- Moving contact that tells an actuator's circuit board when the nut reaches either end of its stroke: it bridges two tracks.
- Datum: the nut's side face, and the nut's rear end.
- Nut: a flat seat 4.8 mm wide, with two plastic pegs of 0.8 mm, 1.2 mm ahead of the rear end and 0.85 mm to each side of the centre line. Their ends are formed over the part.
- Board: parallel to the seat, 0.95 mm above it. Gold tracks, 1.0 mm to each side of the centre line.
- Signal: 0.1 mA, no motor current.
- Motion: 150 mm each way at 4 mm/s. The nut enters its tube rear end first.
- Nothing may reach more than 9.1 mm ahead of the nut's rear end. The passage is 5.1 mm wide.
- Damp air, -10 to 50 °C. 50,000 a year.

A current of 0.1 mA will not break through an oxide film, so the contact is gilded. Beneath the gold is spring-hard phosphor bronze, 0.15 mm thick, stamped with the fingers along the grain.

The part is 3.2 mm wide. A flat base of 2.4 mm carries two 0.9 mm holes for the pegs. From it rise two fingers, each 1.2 mm wide and centred on a track. Being separate, each follows its own track.

The fingers climb at 9° for about 5 mm. This long, shallow rise keeps the spring soft, so small errors in the gap change the force little. At the crown they turn down to a slope of 30°, so a round back touches the gold and no edge scrapes in either direction. They point forward and trail when the nut goes into the tube.

The shape is the one in place, with its crowns 0.95 mm up. The die must bend the fingers higher to give contact force; that is to be set on samples.

The part in build123d (millimetres):

```python
"""Wiper. Lies on z = 0, the nut's side face; its rear edge, x = 0, is 0.3 ahead of the nut's rear end.
Two fingers rise along +x, one for each track.
"""

import math
from build123d import *

GUIDE_W = 9.5
SLOT_Y = 6.15
NUT_PLAY = 0.3
NUT_W = GUIDE_W - NUT_PLAY
BOARD_T = 0.6
BOARD_FACE_Y = SLOT_Y - BOARD_T
TRACK_Z = 1
WIPER_T, WIPER_W, WIPER_BASE_L, FINGER_W, WIPER_R = 0.15, 3.2, 2.4, 1.2, 0.4
WIPER_RISE = 9
WIPER_TIP = 30
WIPER_TIP_L = 1
STAKES = [(0.9, 0.85), (0.9, -0.85)]
STAKE_D = 0.8
STAKE_HOLE = STAKE_D + 0.1


def wiper_run():
    """Length of the fingers' straight rise, which brings their crowns onto the board."""
    rise = math.radians(WIPER_RISE)
    bends = (2 * WIPER_R + WIPER_T) * (1 - math.cos(rise))
    return (BOARD_FACE_Y - NUT_W / 2 - WIPER_T - bends) / math.sin(rise)


mid_r = WIPER_R + WIPER_T / 2
with BuildPart() as wiper:
    with BuildSketch(Plane.XZ):
        with BuildLine():
            base = Line((0, WIPER_T / 2), (WIPER_BASE_L, WIPER_T / 2))
            root = JernArc(base @ 1, base % 1, mid_r, WIPER_RISE)
            run = PolarLine(root @ 1, wiper_run(), WIPER_RISE)
            crown = JernArc(run @ 1, run % 1, mid_r, -WIPER_RISE - WIPER_TIP)
            PolarLine(crown @ 1, WIPER_TIP_L, -WIPER_TIP)
        trace(line_width=WIPER_T)
    extrude(amount=WIPER_W / 2, both=True)
    with BuildSketch():
        with Locations((WIPER_BASE_L - 0.5 + wiper_run(), 0)):
            SlotOverall(2 * wiper_run(), 2 * TRACK_Z - FINGER_W)
        with Locations(*STAKES):
            Circle(STAKE_HOLE / 2)
    extrude(amount=2, mode=Mode.SUBTRACT)

result = wiper.part
```
